Two small ball bearings carry a gear shaft in an aluminium cover, and they must not creep out of their bore. Origin: the shaft's axis at the mouth of the bore.

- Bearings: 12 × 24 × 6 mm each, outer rings flush with the mouth. Only the outer 2 mm of the ring's face may be touched.
- A turning shim, 18 mm across, and a shaft of 16 mm pass through the middle.
- Threads: two M4, 31 mm to either side of the axis.
- The flat round the bore is 76 mm long. On one side it ends in an open edge, 15 mm from the line of the screws beside the bore and 12 mm at the screws. Beyond that edge, 18 mm from the same line, stands the wall of the housing that the cover closes.
- Thrust out of the bore: 100 N at peak torque.
- Runs in grease. One per robot, 1,000 robots a year.

The retainer only has to overlap the rim of an outer ring, so a flat strip is enough. I cut it by laser from 3 mm mild steel and zinc-plate it.

The hole in the middle is 20 mm. That leaves 1 mm round the turning shim and covers the outer 2 mm of the 24 mm ring. The strip is 75 mm long and 30 mm wide, so it is flush with the flat's open edge beside the bore, overhangs it by 3 mm at the screws and stays 3 mm short of the housing's wall. Two 4.5 mm holes, 62 mm apart, take the screws.

The weakest section is beside the hole, where 10 mm of width remains. As a plain beam between the screws it sees 100 × 62 / 4 = 1,550 N mm. With a section modulus of 10 × 3² / 6 = 15 mm³ that is about 100 MPa, less than half the steel's yield.

CAD program (CadQuery, mm):

```python
"""Bearing retainer."""

import cadquery as cq

CLEAR = {3: 3.4, 4: 4.5, 5: 5.5, 6: 6.6, 8: 9, 10: 11, 12: 13.5, 16: 17.5}
RETAINER_T = 3
RETAINER_PITCH = 62

result = (
    cq.Workplane("XY")
    .rect(75, 30)
    .extrude(RETAINER_T)
    .edges("|Z")
    .fillet(6)
    .faces(">Z")
    .workplane(origin=(0, 0, RETAINER_T))
    .hole(20)
    .pushPoints([(s * RETAINER_PITCH / 2, 0) for s in (-1, 1)])
    .hole(CLEAR[4])
)
```
